- Guides the sliding fork that carries a track's idler wheel, so the track can be tensioned.
- Datum: the guide's rear mouth, on the slider's axis.
- Slider: 40 mm square, corners 3 mm, 155 mm long. With a new track it stands 95 mm inside; it must go in 60 mm further, until the fork meets the mouth. As the track wears, the screw moves it out by up to 15 mm, which leaves 80 mm inside.
- A 45 mm square threaded block is welded against the front end and takes the tension screw. The slider must not touch it.
- The guide sits on a flat beam plate 25 mm below the axis.
- A frame cross tube butts against its inner side, 25 mm from the axis, from 46 to 126 mm ahead of the mouth.
- Load when the track slips: about 7 kN forward along the axis and 4.3 kN downward, at the idler's axle 151 mm behind the mouth, or 166 mm with a fully worn track. Mud and water.
- 600 a year.

Square tube already has the section this job needs, so the guide is a plain sawn length of 50 × 50 × 4.5 mm S235. Its outside meets both the beam plate and the cross tube at 25 mm from the axis, and it welds to both.

The bore is 41 mm, which leaves 0.5 mm on each side of the slider. That is loose enough for paint and dirt. Over 95 mm of engagement, 1 mm of total play lets the fork tilt by about 0.6°, and over the 80 mm that a worn track leaves, by about 0.7°.

Common welded tube will not do: the bead inside its seam can stand more than 0.5 mm proud, and its inside corners may be too round for the slider. Order the tube with the inside bead removed and inside corners of at most 4 mm radius, and try a slider through each length before it is welded.

Fully in, the slider's tip stands 155 mm from the mouth. A length of 156 mm keeps it 1 mm off the threaded block, so the fork stops on the square-cut mouth and not on the block. The 7 kN pushes the screw and its block away from the tube, so the block's weld carries it. On the 2.5 mm ledge round the block the weld is about 180 mm long and 1.8 mm thick, which gives roughly 22 MPa. In the full tube section, about 800 mm², it is roughly 9 MPa. The downward load presses the slider on the guide's floor at the mouth, where the beam plate backs it. It also levers the slider's tip up against the roof, which nothing backs: with a worn track, 4.3 × 166 / 80 ≈ 8.9 kN. Even on a single spot the 4.5 mm wall gives way only at about 4π × 235 × 4.5² / 4 ≈ 15,000 N, so the roof holds, though the tip may dent it.

The model, in build123d:

```python
"""Slider guide."""

from build123d import *

GUIDE_SIZE = 50
GUIDE_Y = (-306, -150)
GUIDE_TUBE = (GUIDE_SIZE, GUIDE_SIZE, 4.5)
RIVET_NUTS = {6: (9, 11, 11.5, 6.5), 8: (11, 13, 15.5, 8)}  # countersunk: hole, head, length once set, length of thread
CUT = Mode.SUBTRACT


def box_section(w, h, wall):
    with BuildSketch() as sketch:
        RectangleRounded(w, h, 1.5 * wall)
        RectangleRounded(w - 2 * wall, h - 2 * wall, 0.5 * wall, mode=CUT)
    return sketch.sketch


plane = Plane.ZX
span = (0, GUIDE_Y[1] - GUIDE_Y[0])
section = GUIDE_TUBE
nuts = ()
thread = 6

hole, head = RIVET_NUTS[thread][:2]
with BuildPart() as piece:
    extrude(plane.offset(span[0]) * box_section(*section), span[1] - span[0], dir=plane.z_dir)
    for side, places in nuts:
        half = section[0 if abs(side.dot(plane.x_dir)) > 0.5 else 1] / 2
        with Locations(*(Plane(plane.z_dir * place + side * half, z_dir=side) for place in places)):
            CounterSinkHole(hole / 2, head / 2, section[2], counter_sink_angle=90)

result = piece.part
```
